Front flange of a 25 kg servo motor. It bolts the motor to a machine and carries the front bearing. Datum: the mounting face.

- Machine: 176 mm square interface, pilot 114.3 h7 standing 3 mm high, four M12 on a 200 circle at 45°.
- Frame: lies 18 mm behind the datum. Spigot 168 × 4, sealed by a 1.5 mm O-ring. Four M8 cap screws from the front at (-79.5, 47.5), (-47.5, -79.5) and their opposites, heads below the datum.
- Bearing 40 × 90 × 23, from 8 to 31 mm behind. A ring 104 across, tapped M3 four times on a 98 circle at 45°, holds it from the rear. Its screws come from the front, each with a bonded seal 7.5 across and 1 thick under its head.
- Shaft seal 40 × 58 × 8, front face 2.5 mm ahead.
- Windings begin 20.5 mm behind, outside a diameter of 109.
- Bearing load 3.9 kN radial, 980 N axial.
- Two M8 lifting points. Splashed with coolant.
- 6,000 a year.

The corners must be solid for the M12 bolts, while the middle only has to carry a bearing. A356 from a gravity die suits that, since the die can feed corners 18 mm thick.

Behind the face the plate thins to 6.3 mm, with eight ribs of 3.5 mm running from the bearing boss to the rim. The boss is turned to 107, which clears the windings by 1 mm all round. Twelve shallow pockets lighten the pilot.

The bearing bore is 89.98, a light press fit. Its shoulder takes forward thrust. A recess in the boss's end centres the retaining ring, and its floor lies 0.15 mm short of the bearing's face, so the screws clamp the bearing and not the boss.

The M8 heads sit in notches 10.5 mm deep: 8 of head and 2 of washer leave 0.5 mm under the face. Bore, shoulder and recess are turned in one chucking, so they run true to each other.

CAD program (FreeCAD, mm):

```python
"""Flange."""

import math

import FreeCAD as App
import Part
from FreeCAD import Vector

POURED = 1.2
FILLET = 1.5  # in the floors of cast pockets
DRAFT = 0.75  # on the long outer walls of the die castings
CORE_DRAFT = 2  # on their inner walls
LEAD = 0.5  # lead-in chamfer
GLAND_WIDE = 2
GLAND_DEEP = 1.15
CLEAR = {2.5: 2.9, 3: 3.4, 4: 4.5, 5: 5.5, 8: 9}
FLANGE_T = 18
FLANGE, FLANGE_CORNERS = 176, 230
PILOT_D, PILOT_H = 114.29, 3
MOUNT_CIRCLE, MOUNT_HOLE = 200, 13.5
FLANGE_WALL, FLANGE_ROOM = 6.3, 162
POCKETS, POCKET_IN, POCKET_OUT, POCKET_FLOOR, RIB = 12, 66, 106, -2.5, 3.5  # ribbed pockets in the pilot
RIBS_SUNK = 1  # under the pilot's rim
FRONT_NOTCH = 10.5  # sinks the tie screws under the mounting face
TIE_FAR, TIE_NEAR, NOTCH_R = 79.5, 47.5, 7.5
TIES = [(-TIE_FAR, TIE_NEAR), (-TIE_NEAR, -TIE_FAR), (TIE_FAR, -TIE_NEAR), (TIE_NEAR, TIE_FAR)]
BRACKET_TIES = [(-TIE_FAR, -TIE_NEAR), (TIE_FAR, TIE_NEAR)]
SPIGOT_D, SPIGOT_L = 168, 4  # on both ends of the frame
FRONT_BEARING, FRONT_BEARING_X = (40, 90, 23), -8  # 6308, and its front face
FRONT_FIT = 0.02  # the 6308's bore is M7, and its ring is clamped by the retainer
FRONT_SEAL, FRONT_SEAL_X = (40, 58, 8), 2.5
RETAINER_D = 104
RETAINER_BORE = 78
RETAINER_CIRCLE = 98
RETAINER_SEAT = -5
FRONT_BOSS, FRONT_BOSS_L, RETAINER_PILOT = 107, 13, 1  # a recess in its end centres the retainer
RETAINER_NIP = 0.15  # the bearing stands proud of its boss by more than its width's tolerance


def polar(radius, angle):
    return radius * math.cos(math.radians(angle)), radius * math.sin(math.radians(angle))


def on_circle(diameter, angles):
    return [polar(diameter / 2, a) for a in angles]


MOUNTS = on_circle(MOUNT_CIRCLE, range(45, 360, 90))
RETAINER_SCREWS = on_circle(RETAINER_CIRCLE, range(45, 360, 90))


def outline(corners, radius):
    """A closed wire through rounded corners: (centre, first angle, last angle, whether an arc about z follows)."""
    arcs = [[Vector(*centre) + Vector(*polar(radius, a)) for a in (first, (first + last) / 2, last)]
            for centre, first, last, _ in corners]
    edges = []
    for i, arc in enumerate(arcs):
        edges.append(Part.Arc(*arc).toShape())
        start, end = arc[2], arcs[(i + 1) % len(arcs)][0]
        if corners[i][3]:
            middle = start + end
            middle.normalize()
            edges.append(Part.Arc(start, middle * start.Length, end).toShape())
        else:
            edges.append(Part.LineSegment(start, end).toShape())
    return Part.Wire(edges)


def prism(corners, radius, z0, z1, draft):
    """Extrudes an outline from z0 to z1, narrowing by its draft."""
    inset = abs(z1 - z0) * math.tan(math.radians(draft))
    first = outline(corners, radius).translated(Vector(0, 0, z0))
    last = outline(corners, radius - inset).translated(Vector(0, 0, z1))
    return Part.makeLoft([first, last], True, True)


def pocket(corners, radius, z0, z1, draft):
    """A cast pocket from z0 to its rounded floor at z1."""
    steel = prism(corners, radius, z0, z1, draft)
    return steel.makeFillet(FILLET, [e for e in steel.Edges if abs(e.CenterOfMass.z - z1) < 0.01])


def circles(diameter, z0, z1, draft=0, places=((0, 0),)):
    """Round prisms from z0 to z1, narrowing by their draft."""
    r, height, way = diameter / 2, abs(z1 - z0), Vector(0, 0, z1 - z0)
    if draft == 0:
        return [Part.makeCylinder(r, height, Vector(x, y, z0), way) for x, y in places]
    end = r - height * math.tan(math.radians(draft))
    return [Part.makeCone(r, end, height, Vector(x, y, z0), way) for x, y in places]


def turned(points):
    """A closed outline of (radius, z), revolved about z."""
    wire = Part.makePolygon([Vector(r, 0, z) for r, z in [*points, points[0]]])
    solid = Part.Face(wire).revolve(Vector(0, 0, 0), Vector(0, 0, 1), 360)
    if solid.Volume < 0:
        solid.reverse()
    return solid


def turn_off(part, contour, free):
    """Takes away all that lies between a turned contour of (radius, z) and the height free."""
    return part.cut(turned([*contour, (contour[-1][0], free), (contour[0][0], free)]))


def recess(diameter, depth, z, way):
    """Contour of the bore for a spigot, from the face at z inward along way, with the O-ring's groove in its mouth."""
    r, groove = diameter / 2, z + way * GLAND_DEEP
    return [(r + GLAND_WIDE, z), (r + GLAND_WIDE, groove), (r + 0.3, groove), (r, groove + way * 0.3), (r, z + way * depth)]


def plate_corners(radius):
    """The square plate with its corners turned to FLANGE_CORNERS."""
    reach = FLANGE_CORNERS / 2 - radius
    angle = math.degrees(math.acos((FLANGE / 2 - radius) / reach))
    corners = []
    for turn in range(0, 360, 90):
        corners.append((polar(reach, turn + angle), turn, turn + angle, True))
        corners.append((polar(reach, turn + 90 - angle), turn + 90 - angle, turn + 90, False))
    return corners


def notches(screws, corner, radius):
    """Room for the tie screws' heads: open to one side, or to two if corner is set."""
    reach = 30
    outlines = []
    for x, y in screws:
        out = [reach * (corner or abs(v) == TIE_FAR) for v in (x, y)]
        cx, cy = x + math.copysign(out[0] / 2, x), y + math.copysign(out[1] / 2, y)
        dx, dy = NOTCH_R + out[0] / 2 - radius, NOTCH_R + out[1] / 2 - radius
        outlines.append([((cx + dx, cy + dy), 0, 90, False), ((cx - dx, cy + dy), 90, 180, False),
                         ((cx - dx, cy - dy), 180, 270, False), ((cx + dx, cy - dy), 270, 360, False)])
    return outlines


def sectors(inside, outside, count, rib, radius):
    """Pockets between radial ribs."""
    near, far = inside / 2 + radius, outside / 2 - radius
    a = math.degrees(math.asin((rib / 2 + radius) / near))
    b = math.degrees(math.asin((rib / 2 + radius) / far))
    outlines = []
    for i in range(count):
        start, end = i * 360 / count, (i + 1) * 360 / count
        outlines.append([(polar(near, start + a), start + a + 180, start + 270, False),
                         (polar(far, start + b), start - 90, start + b, True),
                         (polar(far, end - b), end - b, end + 90, False),
                         (polar(near, end - a), end + 90, end - a + 180, True)])
    return outlines


BEARING_END = FRONT_BEARING_X - FRONT_BEARING[2]
SEAL_R, SEAL_FLOOR, FRONT_BORE_R = FRONT_SEAL[1] / 2, FRONT_SEAL_X - FRONT_SEAL[2], (FRONT_BEARING[1] - FRONT_FIT) / 2
FRONT_BOSS_END, RETAINER_RECESS_R = BEARING_END - RETAINER_PILOT, RETAINER_D / 2 + 0.1
FLANGE_FACE = [(FLANGE_CORNERS / 2 + 1, 0), (PILOT_D / 2, 0), (PILOT_D / 2, PILOT_H - LEAD), (PILOT_D / 2 - LEAD, PILOT_H), (SEAL_R - 2, PILOT_H)]
FLANGE_SEAL_BORE = [(SEAL_R + 0.3, PILOT_H), (SEAL_R, PILOT_H - 0.8), (SEAL_R, SEAL_FLOOR), (SEAL_R - 1.5, SEAL_FLOOR), (SEAL_R - 1.5, FRONT_BEARING_X - 1)]
FLANGE_BACK = [(FLANGE_CORNERS / 2 + 1, -FLANGE_T), *recess(SPIGOT_D, SPIGOT_L + 0.3, -FLANGE_T, 1), (FLANGE_ROOM / 2 - 1, SPIGOT_L + 0.3 - FLANGE_T)]
FLANGE_BOSS = [(FRONT_BOSS / 2, FRONT_BOSS_END), (FRONT_BOSS / 2, FRONT_BOSS_END + FRONT_BOSS_L), (FRONT_BOSS / 2 + 2.5, FRONT_BOSS_END + FRONT_BOSS_L)]
FLANGE_BEARING_BORE = [(FRONT_BOSS / 2 + 2, FRONT_BOSS_END), (RETAINER_RECESS_R + 0.3, FRONT_BOSS_END), (RETAINER_RECESS_R, FRONT_BOSS_END + 0.3), (RETAINER_RECESS_R, BEARING_END + RETAINER_NIP),
                       (FRONT_BORE_R + 0.4, BEARING_END + RETAINER_NIP), (FRONT_BORE_R, BEARING_END + 1), (FRONT_BORE_R, FRONT_BEARING_X),
                       (RETAINER_BORE / 2, FRONT_BEARING_X), (RETAINER_BORE / 2, FRONT_BEARING_X + 1), (SEAL_R - 4, FRONT_BEARING_X + 1)]
SPOT_FACE = 8


def flange_casting():
    back, top, boss = -FLANGE_T - POURED, PILOT_H + POURED, FRONT_BOSS_END - POURED
    room, shoulder = SPIGOT_L + 0.3 - FLANGE_T - POURED, FRONT_BEARING_X - POURED
    casting = prism(plate_corners(2), 2, back, POURED, DRAFT)
    casting = casting.fuse(circles(PILOT_D + 2.6 * POURED, POURED, top, 3))
    casting = casting.cut(circles(SPIGOT_D - 2 * POURED, back, room, 3))
    casting = casting.cut(circles(FLANGE_ROOM + 0.4, room, room + 2.2, 3))
    casting = casting.fuse(circles(FRONT_BOSS + 2.5 * POURED, room + 2.2, boss, 1)).removeSplitter()
    casting = casting.cut([pocket(s, 3, room + 2.2, -FLANGE_WALL, 3)
                           for s in sectors(FRONT_BOSS + 2.7 * POURED, FLANGE_ROOM, 8, RIB, 3)])
    casting = casting.cut(turned([(0, boss), (FRONT_BORE_R - POURED, boss), (FRONT_BORE_R - POURED - 0.6, shoulder), (RETAINER_BORE / 2 - POURED, shoulder),
                                  (RETAINER_BORE / 2 - POURED - 0.1, shoulder + 1), (SEAL_R - 2 - POURED, shoulder + 1), (SEAL_R - 1.6 - POURED, SEAL_FLOOR + POURED),
                                  (SEAL_R - 0.4 - POURED, SEAL_FLOOR + POURED), (SEAL_R - POURED, top), (0, top)]))
    ring = circles(POCKET_OUT + 1, top, PILOT_H - RIBS_SUNK, 4)[0]
    casting = casting.cut(ring.cut(circles(POCKET_IN - 1, top, PILOT_H - RIBS_SUNK, -4)))
    casting = casting.cut([pocket(s, 2.5, PILOT_H - RIBS_SUNK, POCKET_FLOOR, 4)
                           for s in sectors(POCKET_IN, POCKET_OUT, POCKETS, RIB, 2.5)])
    casting = casting.cut([prism(n, NOTCH_R - 0.5, POURED, -FRONT_NOTCH, CORE_DRAFT)
                           for n in notches(TIES, False, NOTCH_R - 0.5)])
    casting = casting.cut(circles(MOUNT_HOLE - 2 * POURED, POURED, back, 1.5, MOUNTS))
    return casting.removeSplitter()


flange = flange_casting()
flange = turn_off(flange, FLANGE_FACE, 10)
flange = turn_off(flange, [*FLANGE_SEAL_BORE, (0, FRONT_BEARING_X - 1)], 10)
flange = turn_off(flange, FLANGE_BACK, -40)
flange = turn_off(flange, FLANGE_BOSS[1:], -40)
flange = turn_off(flange, FLANGE_BEARING_BORE, -40)
flange = flange.cut(circles(MOUNT_HOLE, 1, -20, places=MOUNTS))
flange = flange.cut(circles(CLEAR[8], 1, -20, places=TIES))
flange = flange.cut(circles(8, 1, -20, places=BRACKET_TIES))  # M8 for lifting eyes
flange = flange.cut(circles(CLEAR[3], 1, -40, places=RETAINER_SCREWS))
flange = flange.cut(circles(SPOT_FACE, PILOT_H, RETAINER_SEAT, places=RETAINER_SCREWS))

result = flange.removeSplitter()
Part.show(result)
```
